Across the tail of a cart's load deck runs a member that passes the force of two caster legs into the deck's frame. Measured from the cart's middle, the legs stand under it at 311 mm on each side. The deck's 25 mm square side rails meet its front face at 245.5 mm, and two inner members at 60 mm; two tail links meet its rear face at 245.5 mm. A skirt with inner faces at ±323 mm closes the ends. The deck plate lies on top of rails and member alike. When loaded casters strike a door sill, each leg brings 1.1 kN upward and a torque of 600 N m about this member's length. The yearly need is 600.

Torque decides here, not bending. Between leg and rail, 65.5 mm apart, the upward force gives only 72 N m, or 30 MPa. The 600 N m of torque calls for a closed section with a large enclosed area.

The height is set at 25 mm, so that the top lies level with the rails. The width is free, and I take 50 mm with a 2 mm wall. The shear stress is 600,000 / (2 × 48 × 23 × 2) = 136 MPa, against about 205 MPa at which S355 yields in shear. A 25 mm square tube of the same wall would reach 284 MPa and fail.

It is stock rectangular tube, sawn square to 646 mm, which fills the space between the skirt's sides. It has no holes: legs, rails and links are all welded to its faces, so nothing weakens the tube where it is twisted.

The part in CadQuery (millimetres):

```python
"""Leg beam."""

import cadquery as cq

deck_tail_y = 326
flat_50 = (50, 25, 2)
skirt_t = 3


def corner_r(section):
    return section[2] + 1


def tube(section, start, end):
    """Rectangular tube along x."""
    w, h, t = section
    outer = (
        cq.Workplane("YZ", origin=(start, 0, 0))
        .rect(w, h)
        .extrude(end - start)
        .edges("|X")
        .fillet(corner_r(section))
    )
    inner = (
        cq.Workplane("YZ", origin=(start, 0, 0))
        .rect(w - 2 * t, h - 2 * t)
        .extrude(end - start)
        .edges("|X")
        .fillet(corner_r(section) - t)
    )
    return outer.cut(inner)


def make_leg_beam():
    return tube(flat_50, skirt_t - deck_tail_y, deck_tail_y - skirt_t)


result = make_leg_beam()
```
